- Fixes a small pump motor under the plastic cover of a watertight housing.
- Datum: motor axis; x points outward to the housing's wall.
- Motor: 35.8 diameter, 213 g, face with a 13 mm boss and M3 threads at (±12.5, 0).
- The boss fits closely in a tower of the cover, which also holds the shaft seals. That tower alone must set the motor's position.
- Cover: three blind bosses with pilots for 2.9 mm screws at (−25.5, 0) and (9, ±23.5), their ends level with the tower's end.
- Room: the wall is round, 56.5 mm in radius about a centre 35 mm inward of the axis; a second motor's mounting begins 40 mm inward; a battery stands 21 mm to one side, from 1 mm inward of the axis on. The cover lies 3 mm beyond the bosses' ends, which leaves room for the heads of the motor's screws.
- Torque: 0.11 N m at most. Dry inside, with vibration.
- 60,000 a year.

The motor's own threads face the cover, so screwing it on directly would mean holes through a watertight wall. A plate between the two avoids that: the motor is screwed to the plate, and the plate to the blind bosses from inside.

The plate must not argue with the tower about the motor's position. Its three outer holes are 3.6 mm for 2.9 mm screws, so it can shift 0.35 mm any way before they are tightened. The middle hole, 13.2 mm, clears the motor's boss.

The torque is light: 0.11 N m over three screws about 25 mm out is 1.5 N each. Steel 1.5 mm thick carries that, and the motor's weight, without creeping under the screw heads as plastic would. Galvanised sheet is enough in a dry housing.

The shape is a 36 mm disc with three arms 9 mm wide, joined by 3 mm radii. One press stroke cuts the outline and all holes, so their positions agree.

The part in CadQuery (millimetres):

```python
"""Motor plate."""

import math
import cadquery as cq

MOTOR_PILOT = 13
MOTOR_SCREW = 12.5
PLATE_T, PLATE_R, PLATE_ARM, PLATE_FLOAT = 1.5, 18, 9, 3.6  # each motor's plate floats on its screws, so that only the seal tower locates the motor
PLATE_SCREWS = [(-25.5, 0), (9, 23.5), (9, -23.5)]  # from the motor's axis, outward and across

plate = cq.Workplane("XY").circle(PLATE_R).extrude(PLATE_T)
for x, y in PLATE_SCREWS:
    arm = (
        cq.Workplane("XY")
        .center(x / 2, y / 2)
        .slot2D(math.hypot(x, y) + PLATE_ARM, PLATE_ARM, math.degrees(math.atan2(y, x)))
        .extrude(PLATE_T)
    )
    plate = plate.union(arm)

plate = (
    plate.edges("|Z")
    .filter(lambda e: abs(math.hypot(e.Center().x, e.Center().y) - PLATE_R) < 0.01 and abs(e.Center().y) > 0.01)
    .fillet(3)
)

plate = (
    plate.faces(">Z")
    .workplane(origin=(0, 0, PLATE_T))
    .pushPoints([(0, 0)])
    .hole(MOTOR_PILOT + 0.2)
    .pushPoints([(-MOTOR_SCREW, 0), (MOTOR_SCREW, 0)])
    .hole(3.4)
    .pushPoints(PLATE_SCREWS)
    .hole(PLATE_FLOAT)
)

result = plate
```
